This part joins a thigh strap to a 6 mm rod whose length is adjustable. The datum is the rod's tip at the shortest setting, with heights up the rod. A bush of 8.45 mm diameter, 19 mm long, its lower edge bevelled to suit the floor that a 118° drill leaves, is fixed on the rod from 2 mm up; it must have 80 mm of travel inside the part, between a floor and a clamping collet. The collet has a cone from 8.6 to 10.6 mm over 4 mm of height and is driven into the part's top by a collar threaded M14 × 1. The strap is 20 mm wide and 1.5 mm thick, centred 19.5 mm up. It leaves on both sides of the thigh, folds back on itself and may slant by 4°. The load is 50 N along the rod, or 30 N across it at the strap, outdoors at −10 to 45 °C. The shop can't unscrew threads from a mould. Yearly need: 40,000.

Floor, bush, travel and cone add up to the length: 2 + 19 + 80 + 4 = 105 mm. The tube is 12 mm outside with an 8.6 mm bore, so its wall is 1.7 mm. I use glass-filled PA6 to keep so slim a tube stiff. At the longest setting the 30 N across the rod bends it with at most 30 × (101 − 19.5) = 2,445 N mm. Its section modulus is 125 mm³, so that makes 20 MPa, and moist PA6 with 30% glass bears about 100 MPa. The floor has a 6.4 mm hole, so the rod's tip can come flush and water can drain.

It is moulded with a tapered core pin from each end. The bore is then drilled parallel, since draft over this length would spoil the bush's fit, and the M14 × 1 thread is cut on a 7 mm long head.

Two flat wings, 46 mm across and 40 mm high, spread the strap's pull. Each has a slot 6 mm wide and 31 mm long, so the 20 mm strap can slant with the taper of the thigh. The bars outside the slots are 4.5 mm wide. The wings run into the tube with radii along the front, away from the thigh, which the strap's pull stretches, and at their upper edge. The corners on the thigh's side, which the pull squeezes, and those under the wings are left sharp.

The model, in CadQuery:

```python
"""Sleeve."""

import math

import cadquery as cq

DRAFT = 1
SLEEVE_D, SLEEVE_L = 12, 105
SLEEVE_BORE, SLEEVE_VENT_D, BORE_FLOOR = 8.6, 6.4, 2
THREAD_D = 14
THREAD_L = 7
CONE_D = 10.6
CONE_L = 4
WING_SPAN, WING_Z, WING_H, WING_R, WING_FRONT, WING_BACK = 46, 3, 40, 9, 0.8, 3.4
WING_BAR, WING_SLOT_W, WING_SLOT_L = 4.5, 6, 31
WING_BLEND, WING_SHOULDER_R, WING_ROOT_W = 2, 5, 9  # the wings flow into the tube, along its front and at their upper edge
COLLET_Z = SLEEVE_L - CONE_L
FLOOR_RISE = 0.3 * (SLEEVE_BORE - SLEEVE_VENT_D)  # the drill's point


def turned(*profile):
    """A solid of revolution about Z through the points (radius, z)."""
    return cq.Workplane("XZ").polyline(profile).close().revolve(360, (0, 0, 0), (0, 1, 0))


def wing_outline(x, inset):
    """The outer edge of the wings at x, drawn in by inset."""
    side, root = WING_SPAN / 2 - inset, WING_ROOT_W / 2 - inset
    bottom, top = WING_Z + inset, WING_Z + WING_H - inset
    crown = WING_Z + WING_H + 2 * WING_SHOULDER_R - inset
    r, shoulder, blend = WING_R - inset, WING_SHOULDER_R + inset, WING_BLEND - inset
    return (
        cq.Workplane("YZ", origin=(x, 0, 0))
        .moveTo(r - side, bottom)
        .lineTo(side - r, bottom)
        .tangentArcPoint((side, bottom + r), relative=False)
        .lineTo(side, top - r)
        .tangentArcPoint((side - r, top), relative=False)
        .lineTo(root + shoulder, top)
        .tangentArcPoint((root, top + shoulder), relative=False)
        .lineTo(root, crown - blend)
        .tangentArcPoint((root - blend, crown), relative=False)
        .lineTo(blend - root, crown)
        .tangentArcPoint((-root, crown - blend), relative=False)
        .lineTo(-root, top + shoulder)
        .tangentArcPoint((-root - shoulder, top), relative=False)
        .lineTo(r - side, top)
        .tangentArcPoint((-side, top - r), relative=False)
        .lineTo(-side, bottom + r)
        .tangentArcPoint((r - side, bottom), relative=False)
        .close()
        .val()
    )


def wing_slot(x, y, inset):
    """The edge of one slot at x, widened by inset."""
    return (
        cq.Workplane("YZ", origin=(x, y, WING_Z + WING_H / 2))
        .slot2D(WING_SLOT_L + 2 * inset, WING_SLOT_W + 2 * inset, 90)
        .val()
    )


def wings(depth, taper):
    """The slotted wings from the YZ plane to x = depth, with drafted walls."""
    inset = abs(depth) * math.tan(math.radians(taper))
    body = cq.Workplane(obj=cq.Solid.makeLoft([wing_outline(0, 0), wing_outline(depth, inset)]))
    slot_y = (WING_SPAN - 2 * WING_BAR - WING_SLOT_W) / 2
    for y in (-slot_y, slot_y):
        slot = cq.Solid.makeLoft([wing_slot(0, y, 0), wing_slot(depth, y, inset)])
        body = body.cut(cq.Workplane(obj=slot))
    return body


def wing_front():
    """The front of the wings, flared where it runs into the tube."""
    tube_r = SLEEVE_D / 2
    blend_x = -WING_FRONT - WING_BLEND
    blend_y = math.sqrt((tube_r + WING_BLEND) ** 2 - blend_x**2)
    on_tube = tube_r / (tube_r + WING_BLEND)
    section = (
        cq.Workplane("XY")
        .moveTo(1, 0)
        .lineTo(1, WING_SPAN)
        .lineTo(-WING_FRONT, WING_SPAN)
        .lineTo(-WING_FRONT, blend_y)
        .tangentArcPoint((blend_x * on_tube, blend_y * on_tube), relative=False)
        .lineTo(blend_x * on_tube, 0)
        .mirrorX()
        .extrude(SLEEVE_L)
    )
    return wings(blend_x, 20).intersect(section)


def sleeve_blank():
    thread = SLEEVE_L - THREAD_L
    tube = (
        cq.Workplane("XZ")
        .moveTo(0, 0)
        .lineTo(SLEEVE_D / 2 - 1.5, 0)
        .tangentArcPoint((SLEEVE_D / 2, 1.5), relative=False)
        .lineTo(SLEEVE_D / 2, thread - 1.5)
        .lineTo(THREAD_D / 2, thread)
        .lineTo(THREAD_D / 2, SLEEVE_L - 0.5)
        .lineTo(THREAD_D / 2 - 0.5, SLEEVE_L)
        .lineTo(0, SLEEVE_L)
        .close()
        .revolve(360, (0, 0, 0), (0, 1, 0))
    )
    return (
        wings(WING_BACK, 2 * DRAFT)
        .union(wing_front())
        .faces(">X")
        .edges()
        .fillet(1.4)
        .union(tube)
    )


result = sleeve_blank().cut(
    turned(
        (0, 0),
        (SLEEVE_VENT_D / 2 + 0.2, 0),
        (SLEEVE_VENT_D / 2, BORE_FLOOR),
        (SLEEVE_BORE / 2, BORE_FLOOR + FLOOR_RISE),
        (SLEEVE_BORE / 2, COLLET_Z),
        (CONE_D / 2, SLEEVE_L),
        (0, SLEEVE_L),
    )
)
```
